Design the sloping panel of a small control console, together with its front brow and the upper edge of its rear opening. Positions are from the panel's upper front edge.

- It fits between two side plates, 266 mm apart inside, and is welded to them.
- In front, it meets the console's lower pan 68 mm below the edge.
- The rear opening lies 237 mm back, and its top is 50 mm higher than the front edge.
- A removable back plate is held there by two M5 screws at 100 mm to each side of the middle, 16 mm below the top.
- It carries six standard 22 mm control devices to IEC 60947-5-1: two selectors, a lamp, a lever, a push button and an emergency stop with a 36 mm head. They reach 45 mm behind the panel.
- A thump of 200 N on the stop is normal.
- 100 a year, painted.

Brow, panel and rear flange can be one strip of sheet with two bends, so there is no seam where hands rest. I use 2 mm DC01, laser-cut with all its holes and then bent at an inner radius of 2 mm. It is 266 mm wide, to drop between the sides.

Joining the given edges makes the panel slope at 12 degrees. Six 22.5 mm holes stand in two rows, 70 and 175 mm up the slope, at 80 mm spacing. That leaves 62 mm from the edge of the 36 mm stop head to the centre of the next device, enough for a gloved hand.

For a plain plate held at its edges, 200 N in the middle bends it by about 0.9 mm. The rear flange is 26 mm deep and stiffens the open side. It has two 6.4 mm holes for clinch nuts, since 2 mm sheet is too thin to tap for a removable plate.

CAD program (build123d, mm):

```python
"""Console top. Desk, brow and the back's upper flange, from the brow's upper edge."""

from math import cos, radians, sin, tan
from build123d import *

FRONT = (0, -1, 0)
UP = (0, 0, 1)
CUT = Mode.SUBTRACT
CLINCH_HOLE = 6.4  # for a self-clinching nut M5
SHEET = 2
CONSOLE_HALF, CONSOLE_FRONT, CONSOLE_REAR, CONSOLE_LOW, CONSOLE_BROW, CONSOLE_CHIN, DESK_SLOPE = 135, 128, 365, 820, 945, (200, 877), 12
CONSOLE_TOP = CONSOLE_BROW + (CONSOLE_REAR - CONSOLE_FRONT) * tan(radians(DESK_SLOPE))
DESK_XS = (-80, 0, 80)
DESK_ROWS = (70, 175)
DEVICE_HOLE = 22.5
BACK_FLANGES = (24, 26)
BACK_SCREWS = [(x, z) for x in (-100, 100) for z in (CONSOLE_LOW + 14, CONSOLE_TOP - 16)]


def outline(points):
    """A face through the points; a third number rounds that corner."""
    corners, turns = [Vector(*p[:2]) for p in points], []
    for k, (point, corner) in enumerate(zip(points, corners)):
        if len(point) == 2 or not point[2]:
            turns.append([corner])
            continue
        back, on = (corners[k - 1] - corner).normalized(), (corners[(k + 1) % len(corners)] - corner).normalized()
        half, r = radians(back.get_angle(on)) / 2, point[2]
        turns.append([corner + back * (r / tan(half)), corner + (back + on).normalized() * (r / sin(half) - r), corner + on * (r / tan(half))])
    edges = []
    for turn, following in zip(turns, turns[1:] + turns[:1]):
        if len(turn) == 3:
            edges.append(Edge.make_three_point_arc(*turn))
        if (following[0] - turn[-1]).length > 1e-6:
            edges.append(Edge.make_line(turn[-1], following[0]))
    return Face(Wire(edges))


def folded(line, t, r):
    """The section of sheet t thick along its middle line, bent at inner radius r."""
    points = [Vector(*p) for p in line]
    ways = [(b - a).normalized() for a, b in zip(points, points[1:])]
    skins = {1: [], -1: []}
    for point, before, after in zip(points, ways[:1] + ways, ways + ways[-1:]):
        across = Vector(0, 0, 1).cross(before + after) * (t / 2 / (1 + before.dot(after)))
        turn = before.cross(after).Z
        for side, skin in skins.items():
            corner = point + across * side
            skin.append((corner.X, corner.Y, 0 if abs(turn) < 1e-9 else r if turn * side > 0 else r + t))
    return outline(skins[-1] + skins[1][::-1])


def prism(sketch, axis, start, end, mode=Mode.ADD):
    """Extrudes the sketch along an axis. It is drawn in (y, z) for x, in (x, z) for y, in (x, y) for z."""
    plane = {"x": Plane.YZ.offset(start), "y": Plane.XZ.offset(-end), "z": Plane.XY.offset(start)}[axis]
    extrude(plane * sketch, amount=end - start, dir=plane.z_dir, mode=mode)


def slab(sketch, axis, thickness, mode=Mode.ADD):
    prism(sketch, axis, -thickness / 2, thickness / 2, mode)


def at(place, along=UP, across=None):
    """The place of a copy whose z points along, and whose x points across."""
    return Location(Plane(place, x_dir=across, z_dir=along))


def drill(places, along, d, depth, bore=None, sink=None, blind=False):
    """Holes from the places; bore is a counterbore (d, depth), sink a countersink's diameter; a blind hole ends in the drill's point."""
    mouth = [(bore[0] / 2, 0), (bore[0] / 2, bore[1]), (d / 2, bore[1])] if bore else [(sink / 2, 0), (d / 2, (sink - d) / 2)] if sink else [(d / 2, 0)]
    tool = Solid.revolve(Plane.XZ * outline([(0, 0), *mouth, (d / 2, depth), (0, depth + 0.3 * d * blind)]), 360, Axis.Z)
    add([at(place, along) * tool for place in places], mode=CUT)


with BuildPart() as p:
    mid, depth, rise = SHEET / 2, CONSOLE_REAR - CONSOLE_FRONT, tan(radians(DESK_SLOPE))
    desk = [(y, y * rise - mid / cos(radians(DESK_SLOPE))) for y in (mid, depth - mid)]
    slab(folded([(mid, CONSOLE_CHIN[1] - CONSOLE_BROW), *desk, (depth - mid, depth * rise - BACK_FLANGES[1])], SHEET, SHEET), "x", 2 * (CONSOLE_HALF - SHEET))
    slope = Plane.XY.rotated((DESK_SLOPE, 0, 0))
    drill([slope.from_local_coords((x, y, 1)) for x in DESK_XS for y in DESK_ROWS], -slope.z_dir, DEVICE_HOLE, SHEET + 2)
    drill([(x, depth, z - CONSOLE_BROW) for x, z in BACK_SCREWS if z > CONSOLE_BROW], FRONT, CLINCH_HOLE, SHEET)

result = p.part
```
